Please design the propeller guard of an indoor camera drone. It keeps four 40 mm propellers off walls, and a transmitter frame hangs from it.

Millimetres from the middle of the rotors, heights from the floor:

- Rotor axes at (±27.3, ±32.6); blades turn between 13 and 18.5 high.
- The main plate's underside is at 28. M2-size screws come down through it at (0, ±27.8) and reach 4 below it.
- A 3.5 standoff, threaded M2, hangs at (-28, 0) from 28 to 19. A soft antenna holder round it has its underside at 22.6 and must be pressed up by 0.3.
- The transmitter frame's ears bear upward at 14.2, at (±28, 0) and (0, ±27.8), with M2-size screws.
- The camera mount comes down to 20 between x = 27 and 44, within 14 of the centre line.

Stay within 120 x 130 overall. A crash puts 60 N on its edge. Hirers will break some, so it must come off with a screwdriver. Yearly need: 4,000, plus spares.

A guard that is hit daily should bend before it cracks, and it joins many shapes, so it is one PA6 injection moulding with walls of about 1 mm.

Each ring has a 42.6 mm throat, 1.3 mm wider all round than the propeller, so the guard slips off over fitted propellers. The passage flares upward to lead air in. Lips reach 24.4 mm from each axis, 4.4 mm beyond the blades.

Webs with ribs under their outer edges join the rings. The deck's top is at 18.9 mm, below the camera mount.

Two towers rise to the plate. They are 5.1 mm wide at the top and widen toward the deck, and pockets from below keep their walls thin. Their 1.6 mm holes take thread-forming screws.

The tail post is bored for the standoff and ends at 22.9 mm, which squeezes the antenna holder by the 0.3 mm asked. Bosses at 14.2 mm meet the frame's ears. Strength at 60 N is to be tested.

CAD program (CadQuery, mm):

```python
"""Guard."""

import math
import cadquery as cq

SIDES = (-1, 1)
DRAFT = 1
MOTOR_X, MOTOR_Y = 27.3, 32.6
PLATE_Z = 28
TOWER_Y, TAIL_X = 27.8, -28
M2_CLEAR = 2.2
M2_PILOT = 1.6
THROAT_R, LIP_R = 21.3, 24.4
SKIRT_Z, RING_Z, DECK_Z, LIP_Z = 12.2, 13.3, 18, 18.9
FLARE = [(THROAT_R, RING_Z), (21.5, 15.2), (22.3, 17.1), (23.5, LIP_Z), (24.3, 20.8), (24.8, 24), (25.1, PLATE_Z + 1)]
RING_OUTSIDE = [(22.2, SKIRT_Z), (22.7, 15.4), (24.2, DECK_Z)]
SKIRT_Y = (12.8, 16)
SIDE_WEB_R, END_WEB_R, WEB_Z, WEB_T = 8, 25, 14.2, 1.1
SIDE_DECK_Y, END_DECK_X = 23.8, 24.6
WEB_WINDOW_X, WEB_WINDOW = 33.8, (2.8, 15)
TOWER = [(18.7, 24.1, 41.8, 14), (20.3, 24.7, 39, 9.6), (22, 25, 35.6, 7.2), (24, 25.1, 32.8, 6), (26, 25.2, 31.4, 5.4), (PLATE_Z, 25.3, 30.8, 5.1)]  # z, inner y, outer y, width
TOWER_CORE = [(DECK_Z, 30.2, 38.5, 3.4), (22.4, 30.4, 33, 2.2)]
BOSS_D, BOSS_Z = 4.4, 14.2
STANDOFF_D = 3.5
STANDOFF_L = 9
POST_D = 6
HOLDER_SQUEEZE = 0.3
STANDOFF_Z = PLATE_Z - STANDOFF_L
HOLDER_Z = 22.6
MOTORS = {"front right": (1, -1), "rear right": (-1, -1), "rear left": (-1, 1), "front left": (1, 1)}
MOTOR_XY = [(sx * MOTOR_X, sy * MOTOR_Y) for sx, sy in MOTORS.values()]
TOWER_XY = [(0, side * TOWER_Y) for side in SIDES]
EAR_XY = [*TOWER_XY, (-TAIL_X, 0), (TAIL_X, 0)]


def polar(radius, angle):
    return radius * math.cos(math.radians(angle)), radius * math.sin(math.radians(angle))


def widening(diameter, length):
    """A diameter after that length of draft."""
    return diameter + 2 * length * math.tan(math.radians(DRAFT))


SIDE_WEB_Y = MOTOR_Y + math.sqrt((LIP_R + SIDE_WEB_R) ** 2 - MOTOR_X ** 2)
END_WEB_X = MOTOR_X + math.sqrt((LIP_R + END_WEB_R) ** 2 - MOTOR_Y ** 2)
POST_TOP = HOLDER_Z + HOLDER_SQUEEZE  # the post presses the soft tail holder against the plate


def rounded_section(width, length, radius, center):
    """The outline of a rounded rectangle, level at its center."""
    sketch = cq.Sketch().rect(width, length).vertices().fillet(radius)
    return sketch.reset().faces().val().outerWire().moved(cq.Location(cq.Vector(*center)))


def ring_bore():
    """The flared passage through one ring, which runs on up the flank of a tower."""
    return (
        cq.Workplane("XZ")
        .moveTo(*FLARE[0])
        .spline(FLARE[1:], includeCurrent=True)
        .lineTo(0, FLARE[-1][1])
        .lineTo(0, RING_Z)
        .close()
        .revolve(360, (0, 0, 0), (0, 1, 0))
    )


def guard_deck():
    """The lips of the rings with the webs between them, and the two towers."""
    # where the lips run into the side webs and the end webs
    side_share = LIP_R / (LIP_R + SIDE_WEB_R)
    end_share = LIP_R / (LIP_R + END_WEB_R)
    sx, sy = MOTOR_X * (1 - side_share), MOTOR_Y + (SIDE_WEB_Y - MOTOR_Y) * side_share
    ex, ey = MOTOR_X + (END_WEB_X - MOTOR_X) * end_share, MOTOR_Y * (1 - end_share)
    side_y, end_x = SIDE_WEB_Y - SIDE_WEB_R, END_WEB_X - END_WEB_R
    dx, dy = polar(LIP_R, 45)
    lip_x, lip_y = MOTOR_X + dx, MOTOR_Y + dy
    height = LIP_Z - DECK_Z

    deck = (
        cq.Workplane("XY", origin=(0, 0, DECK_Z))
        .moveTo(ex, -ey)
        .threePointArc((end_x, 0), (ex, ey))
        .threePointArc((lip_x, lip_y), (sx, sy))
        .threePointArc((0, side_y), (-sx, sy))
        .threePointArc((-lip_x, lip_y), (-ex, ey))
        .threePointArc((-end_x, 0), (-ex, -ey))
        .threePointArc((-lip_x, -lip_y), (-sx, -sy))
        .threePointArc((0, -side_y), (sx, -sy))
        .threePointArc((lip_x, -lip_y), (ex, -ey))
        .close()
        .extrude(height)
        .faces(">Z")
        .edges()
        .fillet(0.5)
    )
    # the opening between the four lips
    lips = cq.Workplane("XY", origin=(0, 0, DECK_Z)).pushPoints(MOTOR_XY).circle(LIP_R).extrude(height)
    opening = (
        cq.Workplane("XY", origin=(0, 0, DECK_Z))
        .rect(2 * END_DECK_X, 2 * SIDE_DECK_Y)
        .extrude(height)
        .cut(lips)
    )
    windows = (
        cq.Workplane("XY", origin=(0, 0, DECK_Z))
        .pushPoints([(side * WEB_WINDOW_X, 0) for side in SIDES])
        .rect(*WEB_WINDOW)
        .extrude(height)
        .edges("|Z")
        .fillet(1)
    )
    deck = deck.cut(opening).cut(windows)
    for side in SIDES:
        sections = [
            rounded_section(width, outer - inner, 0.44 * width, (0, side * (inner + outer) / 2, z))
            for z, inner, outer, width in TOWER
        ]
        deck = deck.union(cq.Workplane(obj=cq.Solid.makeLoft(sections)))
    post = (
        cq.Workplane("XY", origin=(TAIL_X, 0, DECK_Z))
        .circle(widening(POST_D, POST_TOP - DECK_Z) / 2)
        .extrude(POST_TOP - DECK_Z, taper=DRAFT)
    )
    return deck.union(post)


def guard_cores():
    """The pockets that keep the towers' walls thin."""
    cores = cq.Workplane("XY")
    for side in SIDES:
        sections = [
            rounded_section(width, outer - inner, 0.9, (0, side * (inner + outer) / 2, z))
            for z, inner, outer, width in TOWER_CORE
        ]
        cores = cores.add(cq.Solid.makeLoft(sections))
    return cores.combine()


ring = (
    cq.Workplane("XZ")
    .moveTo(*RING_OUTSIDE[0])
    .threePointArc(*RING_OUTSIDE[1:])
    .lineTo(0, DECK_Z)
    .lineTo(0, RING_Z)
    .lineTo(THROAT_R, RING_Z)
    .lineTo(THROAT_R + 0.1, SKIRT_Z)
    .close()
    .revolve(360, (0, 0, 0), (0, 1, 0))
)

guard = guard_deck()
for x, y in MOTOR_XY:
    guard = guard.union(ring.translate((x, y, 0)))

# ribs under the outer edges of the four webs
for side in SIDES:
    for at, radius, length, turn in (((0, side * SIDE_WEB_Y), SIDE_WEB_R + 0.9, 76, -90 * side), ((side * END_WEB_X, 0), END_WEB_R + 2.3, 49, 90 + 90 * side)):
        rib = (
            cq.Workplane("XZ")
            .polyline([(radius - 0.6, DECK_Z), (radius + 0.3, WEB_Z), (radius + WEB_T, WEB_Z), (radius + WEB_T + 0.1, DECK_Z)])
            .close()
            .revolve(length, (0, 0, 0), (0, 1, 0))
            .rotate((0, 0, 0), (0, 0, 1), turn - length / 2)
            .translate((*at, 0))
        )
        guard = guard.union(rib)

bosses = (
    cq.Workplane("XY", origin=(0, 0, BOSS_Z))
    .pushPoints(EAR_XY)
    .circle(BOSS_D / 2)
    .extrude(DECK_Z - BOSS_Z, taper=-DRAFT)
)
guard = guard.union(bosses)

bore = ring_bore()
for x, y in MOTOR_XY:
    guard = guard.cut(bore.translate((x, y, 0)))

# the skirt stands only between the left and the right rings
for side in SIDES:
    below = (
        cq.Workplane("YZ")
        .polyline([(side * SKIRT_Y[0], SKIRT_Z), (side * SKIRT_Y[1], RING_Z), (side * 2 * MOTOR_Y, RING_Z), (side * 2 * MOTOR_Y, 0), (side * SKIRT_Y[0], 0)])
        .close()
        .extrude(2 * MOTOR_Y, both=True)
    )
    guard = guard.cut(below)

guard = guard.cut(guard_cores())

pilots = cq.Workplane("XY").pushPoints(EAR_XY[:3]).circle(M2_PILOT / 2).extrude(PLATE_Z + 1)
clearance = cq.Workplane("XY", origin=(TAIL_X, 0, 0)).circle(M2_CLEAR / 2).extrude(POST_TOP)
standoff = (
    cq.Workplane("XY", origin=(TAIL_X, 0, STANDOFF_Z))
    .circle(STANDOFF_D / 2 + 0.15)
    .extrude(POST_TOP - STANDOFF_Z)
)
guard = guard.cut(pilots).cut(clearance).cut(standoff)

result = guard
```
